In the shoulder drive a ball bearing, 17 x 26 x 5, has to hold the motor shaft in both directions against 164 N. Its outer ring rests on a lip at the back; your piece holds the front.

Let z = 0 be the plane where the reducer begins, z forward. The ring's front face is at z = -5. It stands 0.1 proud of the floor of a round recess, 44.03 across, which has three M3 threads on a 35 circle, open at the back to the motor. The reducer's wave generator spins at up to 5,670 rpm and starts at z = 1, so nothing may pass z = 0.5.

Grease must stay on the reducer's side. A bought lip seal, 20 x 26 x 4, does that on a 20 mm sleeve round the shaft, and it needs a seat here.

Yearly need: 1,000.

One turned ring can do both jobs. I make it from 6061 bar, 44 across and 5 thick, so it fills the space from the bearing's face to z = 0.

At the back a lip 1 mm thick closes in to 23.5 and overlaps the outer ring by 1.25 all round. In front of it a 26 mm bore, 4 deep, takes the seal flush. The ring stands 0.1 proud of its recess, so with a bearing of full width the screws press on it before the retainer can touch the floor. But a standard bearing may be 0.12 under width. Its ring then lies 0.02 below the floor, and a flat back would leave it loose by that much. So the back is relieved by 0.1 everywhere outside the 26 mm circle: that leaves 0.08 to clamp even then, and a lip 0.9 thick at its root.

With the generator 1 mm away the screws must be countersunk. On the 35 circle their heads leave 1.1 mm of metal on both sides, to the seal's bore and to the rim.

The thrust shears the lip with only 164 / (π x 26 x 0.9) = 2.2 MPa. Three M3 screws can press far harder than that and could bend it, so they are tightened to a set, low torque. They go in with thread locker, which keeps them from working loose toward the generator and closes their threads to the grease.

The model, in CadQuery:

```python
"""J2 bearing retainer."""

import cadquery as cq

CLEAR = 3.4  # for the M3 screws
EDGE, SUNK_HEAD = 0.3, 2.24

BEARING = (17, 26, 5)  # 6803: bore, outside, width
SEAL_SIZE = (26, 4)  # lip seal: outside, width
front, retainer_d, pcd, screw = -5, 44, 35, 3  # front: the z of the bearing's front face
LIP_T = 1
LIP_STEP = 2.5
BACK_RELIEF = 0.1  # keeps the back off the recess floor when the bearing is under width

outside = retainer_d / 2
lip = (BEARING[1] - LIP_STEP) / 2
seal = SEAL_SIZE[0] / 2
ledge = front + LIP_T

# every proud edge chamfered
half_section = [
    (outside - EDGE, front),
    (outside, front + EDGE),
    (outside, -EDGE),
    (outside - EDGE, 0),
    (seal + EDGE, 0),
    (seal, -EDGE),
    (seal, ledge),
    (lip + EDGE, ledge),
    (lip, ledge - EDGE),
    (lip, front + EDGE),
    (lip + EDGE, front),
]

retainer = (
    cq.Workplane("XZ")
    .polyline(half_section)
    .close()
    .revolve(360, (0, 0), (0, 1))
    .faces(">Z")
    .workplane(origin=(0, 0, 0))
    .polarArray(pcd / 2, 0, 360, 3)
    .cskHole(CLEAR, SUNK_HEAD * screw, 90)
)

# only the face on the bearing's ring stays proud
relief = (
    cq.Workplane("XY", origin=(0, 0, front))
    .circle(retainer_d / 2)
    .circle(BEARING[1] / 2)
    .extrude(BACK_RELIEF)
)

result = retainer.cut(relief)
```
